Two of these arms, one on each side, carry a sprung drive wheel under a robot's deck. Take the wheel's centre as the datum, x forward and z up. The hub motor's axle has an M8 thread 36 mm above and another 36 below it on each side, and its 10 mm lead comes out along the axis. A rubber torsion spring sits at x -125, z 90, with two M8 threads 20 mm apart along x. Its ends are flush with the axle's, 38 mm to either side of the datum. The spring gives 50 N m and presses the wheel down with 400 N; driving or braking adds up to 450 N along the road, 100 mm below the datum. Travel must end after 6° each way, and the flat underside of the deck, at z 117, is there to stop it. Wet and gritty; 60 a year.

Braking decides this shape. The road force acts 190 mm below the spring's axis, so 450 N makes 86 N m, more than the spring's 50. Without stops the wheel would fold under the deck or drop away.

So the plate makes its own stops. A nose ahead of the spring and a heel behind it are cut at 6° to the deck, so each lands flat instead of on a corner. The nose's flat is 35 mm long and the heel's 12. No extra buffer or bracket is needed.

Everything lies in one plane, so it is a laser-cut 6 mm S235 plate, powder coated, and the same part serves both sides. At the spring, half the torque on bolts 20 mm apart is 25 / 0.02 = 1.25 kN each, and somewhat more at the end of travel. On bare steel an M8 bolt of class 8.8 clamps with some 16 kN and holds 0.15 x 16 = 2.4 kN by friction. Powder coat creeps under the clamp and slackens it, and the arm could then slip by up to 6° in its 9 mm holes. So before coating, mask a 40 mm circle round the spring's axis on both faces, and paint what is still bare once the bolts are tight. A 12 mm slot, open to the front, lets the lead drop in without taking its plug off.

CAD program (CadQuery, mm):

```python
"""Rocker. One of the two arms on which the rear drive wheel is sprung, about the wheel's centre in x and z. The plate's middle is y = 0 here; on the robot it lies 41 mm to either side of the wheel's centre. Nose and heel meet the deck at the ends of its travel"""

import math
import cadquery as cq

CLEAR = {2: 2.4, 2.5: 2.9, 3: 3.4, 4: 4.5, 5: 5.5, 6: 6.6, 8: 9, 10: 11, 12: 13}
DECK_Z, DECK_T, PLATE = 225, 8, 6
WHEEL_CABLE = 10
WHEEL_R = 100
FORK_W = 80
FORK_BOLTS = (-36, 36)
ROCKER_PIVOT, ROCKER_BOLTS, ROCKER_TRAVEL = (-125, 0, 90), (-10, 10), 6  # from the rear drive wheel's centre
ROCKER_HEEL, ROCKER_NOSE = (-40, -52), (75, 40)  # where its stops meet the deck, from the pivot


def lead_slot(ys):
    """The hub's lead leaves its hollow axle through this, clear of the tyre"""
    r = WHEEL_CABLE / 2 + 1
    return (
        cq.Workplane("XY")
        .box(FORK_W + r, ys, 2 * r)
        .edges("|Y")
        .fillet(r - 0.5)
        .translate(((FORK_W - r) / 2, 0, 0))
    )


x, _, z = ROCKER_PIVOT
deck = DECK_Z - DECK_T - WHEEL_R - z
stops = []
for along in ROCKER_NOSE + ROCKER_HEEL:
    a = math.radians(math.copysign(ROCKER_TRAVEL, along))
    stops.append((x + along * math.cos(a) + deck * math.sin(a), z - along * math.sin(a) + deck * math.cos(a)))

# corners (x, z) and the radii that round them
foot = [(-30, -54, 14), (20, -54, 14), (20, 54, 14)]
tail = [(stops[-1][0], z, 10), (x - 26, z - 18, 14), (-40, -16, 30)]

rocker = (
    cq.Workplane("XZ")
    .polyline([p[:2] for p in foot] + stops + [p[:2] for p in tail])
    .close()
    .extrude(PLATE / 2, both=True)
)
for px, pz, r in foot + tail:
    rocker = rocker.edges(cq.selectors.NearestToPointSelector((px, 0, pz))).fillet(r)

bolts = (
    cq.Workplane("XZ", origin=(0, PLATE / 2, 0))
    .pushPoints([(0, up) for up in FORK_BOLTS] + [(x + along, z) for along in ROCKER_BOLTS])
    .circle(CLEAR[8] / 2)
    .extrude(PLATE)
)

result = rocker.cut(bolts).cut(lead_slot(PLATE))
```
